- Holds the last bearing on a robot's hollow shoulder hub.
- Hub: its end face is the datum, 80 mm outside, 38 mm bore. The bearing's inner ring ends level with it and offers a face from 80 to about 86 mm diameter; nothing may touch the bearing further out.
- The arm turns round this part. Its motor plate stands 44 mm from the axis and begins 2.5 mm beyond the hub's end face.
- Six M8 cap screws on a 64 mm circle pass through this part and the hub into the shoulder. Their heads, 13 mm across, bear on this part.
- A cable harness comes through the middle and twists by 270°. Its plastic bush pushes into a 38 mm hole and has a 41 mm collar.
- Load: a waist emergency stop tilts the arm with 144 N m, up to 1.6 kN on one side of the bearing ring.
- Indoors, near grease. Yearly need: 300.

A plain flat ring does all of this. Its outside is 86 mm, so it overlaps the inner ring by 3 mm all round and stays off the rest of the bearing. The motor plate passes the rim at 1 mm, or at 0.5 mm if the ring sits off centre by all the play of its screw holes. The 38 mm bore continues the hub's and takes the bush.

Thickness is 5 mm. If the whole 1.6 kN acts on 40 mm of the rim, bending at the hub's edge is 6 × 1,600 × 3/(40 × 5²) = 29 MPa, far below what C45 takes. The screw heads press on metal backed by the hub, so their clamping force doesn't bend the ring. Steel also stands the pressure under M8 heads.

The six 9 mm holes leave the heads 5 mm clear of the bush's collar. The ring is turned, drilled, deburred and blackened against rust, with the edges of rim and bore broken by 0.3 mm.

CAD program (CadQuery, mm):

```python
"""Shoulder clamp ring. z runs outward along the hub's axis; the hub's end face, the datum, lies at z = 203."""

import cadquery as cq

EDGE = 0.3
CLEAR = {2: 2.4, 3: 3.4, 4: 4.5, 5: 5.5, 6: 6.6, 8: 9, 10: 11}
SHOULDER_BEARING_BORE = 80
SHOULDER_HUB_END = 203
SHOULDER_CLAMP_Z = 208
SHOULDER_WAY = 38

clamp = (
    cq.Workplane("XY", origin=(0, 0, SHOULDER_HUB_END))
    .circle((SHOULDER_BEARING_BORE + 6) / 2)
    .circle(SHOULDER_WAY / 2)
    .extrude(SHOULDER_CLAMP_Z - SHOULDER_HUB_END)
    .edges("%CIRCLE")
    .chamfer(EDGE)
    .faces(">Z")
    .workplane(origin=(0, 0, SHOULDER_CLAMP_Z))
    .polarArray(32, 0, 360, 6)
    .hole(CLEAR[8])
)

result = clamp
```
